- Carries 667 A out of a transformer's oil through the lid, and holds the bushing's two porcelains together.
- Heights are from the lid's top face.
- Below, a flat copper lead 40 mm wide and 6.35 mm thick meets the stem's end at -105.6 mm. It has a 13.5 mm hole for an M12 screw.
- The lower porcelain ends at -49.9 mm and must be drawn upward. The upper one ends at 75 mm. Both have 32 mm bores.
- A rubber ring of 28 mm bore and 6 mm cord seals round the stem, between 63 and 69 mm.
- An M30 x 2 nut presses on the ring from 69 mm and on the porcelain from 75 mm, and ends at 90 mm.
- A terminal with an M30 x 2 socket, threaded 43 mm deep, starts at 105 mm.
- Hot oil below, damp air above. 480 a year.

The stem is a conductor and a tie bolt at once. I turn it from copper ETP bar, thread it and tin it, so that its joints stay sound in damp air.

The shank is 30 mm, which fits the porcelains with 1 mm all round. It carries 667 / 707 mm² = 0.94 A/mm².

The lower end is a 44.45 mm collar. Its shoulder bears under the lower porcelain, so tightening the nut draws both porcelains onto the lid. Its end face is wider than the 40 mm lead, so the whole width of the lead makes contact. An M12 thread 24 mm deep in that face takes the lead's screw. The hole is blind, so no oil can pass up the stem.

The M30 x 2 thread starts at 69 mm, just above the rubber ring. The ring therefore seals on smooth copper; on a thread, oil would creep out along the groove. The stem ends at 144 mm, which puts 39 mm of it into the terminal.

A cut thread of 2 mm pitch takes up to 5 mm to run out, and the nut starts at 69 mm, just where the thread does. A nut threaded down to its foot would jam up to 5 mm short of the porcelain, and the ring would leak. I therefore ask the nut's designer to bore its lowest 6 mm out to 30.5 mm; the stem needs that nut. The run-out, from 69 to 74 mm, lies inside that bore, and 15 mm of thread are left to hold. The run-out must not reach below 69 mm, where the ring seals.

The model, in CadQuery:

```python
"""LV stem."""

import cadquery as cq

THICK_T = 7.94
PAD_T = 12.7
TAP_RUN_OUT = 4  # a blind hole is so much deeper than its thread
TANK_TOP = 1156
GASKET_T = 4
LID_Z = TANK_TOP + PAD_T + GASKET_T + THICK_T
LEAD_TOP = 1075
LV_STEM_D = 30
LV_UNDER_H = 42
FLAG_Z = (105, 160, 265)
LV_COLLAR_D = 44.45
LV_STEM_TOP = FLAG_Z[0] + 39
LV_STEM_TAP = 24

tail = LEAD_TOP - LID_Z
collar_top = -THICK_T - LV_UNDER_H

result = (
    cq.Workplane("XY", origin=(0, 0, tail))
    .circle(LV_COLLAR_D / 2)
    .extrude(collar_top - tail)
    .faces(">Z")
    .workplane()
    .circle(LV_STEM_D / 2)
    .extrude(LV_STEM_TOP - collar_top)  # M30 x 2, full from z = 74 up; its run-out ends at 69, above the ring
    .faces(">Z")
    .edges()
    .chamfer(1.5)
    .faces("<Z")
    .workplane()
    .hole(12, LV_STEM_TAP + TAP_RUN_OUT)  # M12
)
```
